An idler gear in a robot's wrist needs a fixed axle. It stands on the floor of a gear pocket in an iron housing. There the housing is 10 mm thick and has a 20 mm reamed hole. Taking that floor as zero, the gear and its two bearings, 15 x 28 x 7, fill the space from 3 to 19. A cover closes the pocket at 23. The bearings' inner rings are 19 across at the face.

The gear is driven on one side and drives on the other, so both tooth forces push the same way: 2,500 N together at peak, and reversing. The outer rings turn with the gear and the inner rings stand still. It runs in grease. 3,000 robots a year, one in each.

The axle is held at one end only, so the seat has to be stiff. It is turned from C45 bar, 32 long. The last 10 mm are ground to 20.04 and pressed into the housing, and a 26 mm flange, 2 thick, stops it on the pocket's floor.

A 19 mm shoulder, 1 thick, then touches only the inner ring and sets the gear 3 mm off the floor. The journal is ground to 14.99. The inner rings stand still, so they may slide on by hand. A circlip groove near the free end keeps them there, and the tip stays 1 mm under the cover.

The load acts 8 mm from the shoulder: 2,500 × 8 / 331 mm³ = 60 MPa in the 15 mm section. C45 bears that reversing load without hardening.

CAD program (CadQuery, mm):

```python
"""Idler pin. z runs from its free end toward the housing; the pocket's floor lies at z = 22."""

import cadquery as cq

TIGHT = 0.04  # on a pin or sleeve that is pressed in
RACE_PLAY = 0.01
CIRCLIPS = {15: (1, 14.3, 1.1)}  # DIN 471: thickness, groove, its width
BEARINGS = {"6902": (15, 28, 7)}
EDGE = 0.5


def clip_groove(shaft, z):
    """The groove for a circlip that lies from z upward."""
    thick, groove, wide = CIRCLIPS[shaft]
    return groove, z - (wide - thick) / 2, wide


def drum(d, start, end):
    return cq.Workplane("XY", origin=(0, 0, start)).circle(d / 2).extrude(end - start)


journal = drum(BEARINGS["6902"][0] - RACE_PLAY, 0, 19).edges("<Z").chamfer(EDGE)
shoulder = drum(19, 19, 20).edges("<Z").chamfer(0.45)
collar = drum(26, 20, 22).edges("%CIRCLE").chamfer(EDGE)
shank = drum(20 + TIGHT, 22, 32).edges(">Z").chamfer(EDGE)

d, z, wide = clip_groove(15, 2)
groove = cq.Workplane("XY", origin=(0, 0, z)).circle(d / 2 + 5).circle(d / 2).extrude(wide)

result = journal.union(shoulder).union(collar).union(shank).cut(groove)
```
